A motor control board stands upright inside a robot's upper arm and is plugged through a window in the arm's rear. This bracket holds it.

Datum: the tube's axis, with z = 0 on the floor of a round pocket; x points to the window.

- Pocket: 52 mm across and 18 mm deep; above it the tube's bore is 64 mm.
- Two M3 threads in the floor at x = 5, y = ±12.
- Board: 130 × 46 mm, on 6 mm standoffs with M3 studs 3 mm long. Its holes lie at y = ±19, z = 35 and 157.
- Plugs need about 30 mm between board and window.
- Load: a light board and the tug of its plugs, on a moving arm.
- One per arm, two in all.

An angle bent once from 3 mm aluminium sheet gives a foot and an upright. At 46 mm it is as wide as the board.

The pocket limits the foot. At 22 mm long, centred on the axis, its corners lie 25.5 mm out, half a millimetre inside the pocket's wall. The upright's back is therefore 11 mm off the axis and its front 8 mm. With standoffs and a 1.6 mm board, the plugs start almost on the axis and have about 32 mm to the tube's wall.

The upright is 161 mm high and ends level with the board. Its four holes are tapped M3 straight into the sheet: 3 mm gives six turns, all that the studs can use. The foot has two 3.4 mm clearance holes.

It is cut by laser and bent; the holes follow in a jig.

CAD program (CadQuery, mm):

```python
"""Board bracket."""

import cadquery as cq

CLEAR = {3: 3.4}

BOARD = (130, 46)
BOARD_HOLES = [(x, y) for x in (-61, 61) for y in (-19, 19)]
BOARD_BRACKET_Y, BOARD_BRACKET_T, BRACKET_SCREWS, ARM_BOARD_Z = -11, 3, [(-12, 5), (12, 5)], 96
BRACKET_FOLD_RADIUS = 3


def make_board_bracket():
    left, right, top = BOARD_BRACKET_Y, -BOARD_BRACKET_Y, ARM_BOARD_Z + BOARD[0] / 2
    t = BOARD_BRACKET_T
    return (
        cq.Workplane("XZ")
        .polyline([(left, top), (left, 0), (right, 0), (right, t), (left + t, t), (left + t, top)])
        .close()
        .extrude(BOARD[1] / 2, both=True)
        .edges(cq.selectors.NearestToPointSelector((left + t, 0, t)))
        .fillet(BRACKET_FOLD_RADIUS)
        .edges("|Y").edges("<X").edges("<Z")
        .fillet(BRACKET_FOLD_RADIUS + t)
        .copyWorkplane(cq.Workplane("XY"))
        .pushPoints([(y, x) for x, y in BRACKET_SCREWS])
        .circle(CLEAR[3] / 2)
        .cutBlind(t)
        .copyWorkplane(cq.Workplane("YZ", origin=(left, 0, ARM_BOARD_Z)))
        .pushPoints([(y, x) for x, y in BOARD_HOLES])
        .circle(3 / 2)
        .cutBlind(t)
    )


result = make_board_bracket()
```
